A sunlight sensor has to sit on top of a survey drone's nose, right over the grille of a cooling fan. Design what holds it there.

- Datum: the cover's flat top, midway between two screw bosses at ±50 mm across. They take 2.2 mm tapping screws.
- The fan and its grille take up the middle, to ±21 mm.
- The sensor is 58 x 22 mm and weighs 16 g. It has M3 threads in its underside at ±22 mm, and its lead leaves downward from the middle.
- It must face straight up, with at least 10 mm of free height below it for the fan's air.
- Sun, rain, vibration from the rotors, and the odd knock in a transport case.
- 10,000 a year.

Air must pass under the sensor, so it stands on a bridge with feet outside the grille. A bent strip does this in one piece. I use 5052-H32, 1.5 mm thick, which takes a 2 mm inside bend radius. It is pierced and blanked flat, then bent on a brake.

The strip is 24 mm wide, just more than the sensor. Its flat top is 64 mm long, so the 58 mm sensor lies clear of the bends. The legs slope at 55° and lift the top's underside 12.2 mm above the cover.

The feet are 11 mm long and start 43 mm from the middle, well outside the grille. Their screw holes at ±50 mm leave room for the heads beside the bends. Two 3.4 mm holes take the sensor's screws from below, and a 5 mm hole in the middle passes its lead.

The part in OpenSCAD (millimetres):

```openscad
// Sensor bridge. A bent strip; z = 0 under its feet.

$fn = 96;

SMALL_CLEAR = 2.6;
M3_CLEAR = 3.4;
BRIDGE_W = 24;
BRIDGE_T = 1.5;
BRIDGE_TOP = 64;
BRIDGE_SLOPE = 12;
BRIDGE_FOOT = 11;
BRIDGE_ANGLE = 55;
BRIDGE_R = 2;
BRIDGE_SCREW_X = 50;
SUN_SCREW_X = 22;
CORNER_R = 2;
eps = 0.01;

// Points and their mirror images across the middle plane, in order round an outline.
function both(points) = [
    each points,
    for (i = [len(points) - 1 : -1 : 0]) [-points[i].x, points[i].y]
];

// Points along an arc, from one angle to another.
function arc(centre, r, from, to, steps = 16) = [
    for (i = [0 : steps])
        let (a = from + (to - from) * i / steps)
        centre + r * [cos(a), sin(a)]
];

// A hole through the strip, up from a point on its underside.
module hole(at, d) {
    translate(at - [0, 0, eps])
        cylinder(d = d, h = BRIDGE_T + 2 * eps);
}

BRIDGE_H = (2 * BRIDGE_R + BRIDGE_T) * (1 - cos(BRIDGE_ANGLE)) + BRIDGE_SLOPE * sin(BRIDGE_ANGLE);

// The centres of the two bends, and the tip of the foot.
shoulder = [BRIDGE_TOP / 2, BRIDGE_H - BRIDGE_R];
ankle = [
    BRIDGE_TOP / 2 + (2 * BRIDGE_R + BRIDGE_T) * sin(BRIDGE_ANGLE) + BRIDGE_SLOPE * cos(BRIDGE_ANGLE),
    BRIDGE_T + BRIDGE_R
];
tip = ankle.x + BRIDGE_FOOT;

module strip() {
    rotate([90, 0, 0])
        linear_extrude(BRIDGE_W + 2 * eps, center = true)
            polygon(both([
                each arc(shoulder, BRIDGE_R, 90, 90 - BRIDGE_ANGLE),
                each arc(ankle, BRIDGE_R + BRIDGE_T, 270 - BRIDGE_ANGLE, 270),
                [tip + eps, 0],
                [tip + eps, BRIDGE_T],
                each arc(ankle, BRIDGE_R, 270, 270 - BRIDGE_ANGLE),
                each arc(shoulder, BRIDGE_R + BRIDGE_T, 90 - BRIDGE_ANGLE, 90)
            ]));
}

// The outline from above, with rounded corners at the feet.
module plan() {
    translate([0, 0, -1])
        linear_extrude(BRIDGE_H + BRIDGE_T + 2)
            offset(r = CORNER_R)
                offset(delta = -CORNER_R)
                    square([2 * tip, BRIDGE_W], center = true);
}

difference() {
    intersection() {
        strip();
        plan();
    }
    for (side = [-1, 1]) {
        hole([side * BRIDGE_SCREW_X, 0, 0], SMALL_CLEAR);
        hole([side * SUN_SCREW_X, 0, BRIDGE_H], M3_CLEAR);
    }
    hole([0, 0, BRIDGE_H], 5);
}
```
